A contrasting panel closes the opening along the back of a toy dog, and children lean on it with up to 100 N. It continues the body's sculpted skin, whose surface you will receive.

Places are (tailward, up) in mm from the floor under the front hip. Seen from the side, the opening's edge runs from (20.2, 82.6) down through (24.8, 77.2) to (29.5, 73), along (35.5, 72.5) and (55.5, 77.5), and up to (70.7, 83). The panel covers everything above that line, on both flanks. The shells' edges there are 1.8 mm thick.

The left shell has two Ø2.2 cross pins on the middle plane, at (24.9, 74.1) and (61, 74.5). Each runs between posts 2.2 mm apart. The two shells close on the panel from the sides. We need 200,000 a year.

Most of the lean should go into the shells' edges, not the pins. The panel's lower edges face down onto them, 0.1 mm away, and land once the pins' smaller play is used up and the panel gives a little. It is 1.6 mm thick and stands 0.2 mm proud, so 1.4 mm of its edge finds support.

Two lugs, about 2 mm thick, reach down from the skin between the posts. Their Ø2.3 eyes go over the cross pins, so closing the shells traps the panel without screws or glue.

It is moulded in ABS, like a shallow tray drawn upward. Only the two eyes lie across that pull, and each takes a small slide. The edge closes in toward the flanks, which lets the shells slide on from both sides.

CAD program (CadQuery, mm):

```python
"""Back panel."""

import math
import cadquery as cq

DRAFT = 0.8
GAP = 0.1  # round a piece that only sits in its place
FAR = 34  # beyond the widest shell
BODY_ROWS = [(-35.5, 40, 59, 19.5, 49, 2.7, 2.7), (-28, 26, 73.5, 25.5, 48, 2.9, 2.7), (-14, 20, 79.5, 26.5, 47.5, 3.1, 2.7), (3, 22, 86, 29, 47.5, 3.3, 2.6),
             (18, 27.5, 83, 26, 48, 3.4, 2.6), (32, 31.5, 78, 22.5, 49, 3.4, 2.5), (46, 29.5, 84, 26, 50, 3.4, 2.5), (61, 22, 85.5, 30.5, 51.5, 3.4, 2.4),
             (78, 28, 82, 27, 53, 3.1, 2.3), (88, 43.5, 66, 12, 55, 2.7, 2.2)]
WALL = 1.6
PANEL_EDGE = [(20, 87), (20.2, 82.6), (21.6, 80), (24.8, 77.2), (29.5, 73), (35.5, 72.5), (44.5, 75), (55.5, 77.5), (65.5, 78.8), (69.8, 80.8), (70.7, 83), (70.8, 87)]
PANEL_PINS, PANEL_LUGS, PANEL_PROUD = [(24.9, 74.1), (61, 74.5)], (6.1, 9.1), 0.2
PIN_D = 2.2
POST_D = 4.2
LUG_THICK = 2


def blend(rows, t):
    """The section at t (0 to 1) of the cubic B-spline that the rows control, closed to a round tip at each end."""
    tips = [(row[0], row[4], row[4], 0, *row[4:]) for row in (rows[0], rows[-1])]
    rows = [tips[0], *rows, tips[1]]
    spans = len(rows) - 3
    knots = [min(max(k - 3, 0), spans) / spans for k in range(spans + 7)]
    first = min(int(t * spans), spans - 1)
    near = rows[first:first + 4]
    for level in (1, 2, 3):
        for k in range(3, level - 1, -1):
            share = (t - knots[first + k]) / (knots[first + k + 4 - level] - knots[first + k])
            near[k] = [a + (b - a) * share for a, b in zip(near[k - 1], near[k])]
    return near[3]


def skin_point(rows, t, angle):
    x, low, high, half, mid, full_low, full_high = blend(rows, t)
    up, out = math.sin(math.radians(angle)), math.cos(math.radians(angle))
    height, full = (high - mid, full_high) if up > 0 else (mid - low, full_low)
    reach = (abs(up) ** full + abs(out) ** full) ** (-1 / full)
    return cq.Vector(x, mid + height * reach * up, half * reach * out)


def skin(rows, depth=0, seam=180, around=24):
    """A smooth solid along X through the rows, depth under their surface. seam: where its sections start, in degrees up from +Z."""
    count, tip, sections = 3 * len(rows) + 4, 0.04 / len(rows), []
    for k in range(count):
        t, points = 0.5 - (0.5 - tip) * math.cos(math.pi * k / (count - 1)), []
        for angle in (seam + 360 * j / around for j in range(around)):
            along = skin_point(rows, t + tip / 2, angle) - skin_point(rows, t - tip / 2, angle)
            across = skin_point(rows, t, angle + 3) - skin_point(rows, t, angle - 3)
            points.append(skin_point(rows, t, angle) - along.cross(across).normalized() * depth)
        if k in (0, count - 1):
            points = [cq.Vector(blend(rows, t)[0] + (-depth if k else depth), p.y, p.z) for p in (skin_point(rows, t, seam + 360 * j / around) for j in range(around))]
        edge = cq.Edge.makeSpline(points, periodic=True, parameters=list(range(around + 1)))
        sections.append(cq.Wire.assembleEdges([edge]))
    return cq.Workplane(obj=cq.Solid.makeLoft(sections))


def window(edge, gap=0):
    """All that lies above a trim's edge, through a shell; it closes in toward the flanks, for draft."""
    (first_x, first_y), (last_x, last_y) = edge[0], edge[-1]

    def outline(z, level):
        shift = gap + level * math.tan(math.radians(DRAFT))
        return (
            cq.Workplane("XY", origin=(0, shift, z))
            .spline(edge)
            .lineTo(last_x, last_y + 45)
            .lineTo(first_x, first_y + 45)
            .close()
            .val()
        )
    levels = [(-FAR, FAR), (0, 0), (FAR, FAR)]
    return cq.Workplane(obj=cq.Solid.makeLoft([outline(*level) for level in levels], True))


def lug(eye, length):
    """A flat arm of a trim, from its eye up."""
    x, y = eye
    arm = (
        cq.Workplane("XZ", origin=(x, y + length, 0))
        .rect(POST_D + 0.2, LUG_THICK + 0.1)
        .extrude(length + POST_D / 2, taper=DRAFT)
    )
    bore = cq.Workplane("XY", origin=(x, y, 0)).circle((PIN_D + GAP) / 2).extrude(LUG_THICK, both=True)
    return arm.cut(bore)


panel = (
    skin(BODY_ROWS, -PANEL_PROUD, -90)
    .intersect(window(PANEL_EDGE, GAP))
    .cut(skin(BODY_ROWS, WALL - PANEL_PROUD, -90))
)
for eye, length in zip(PANEL_PINS, PANEL_LUGS):
    panel = panel.union(lug(eye, length))

result = panel
```
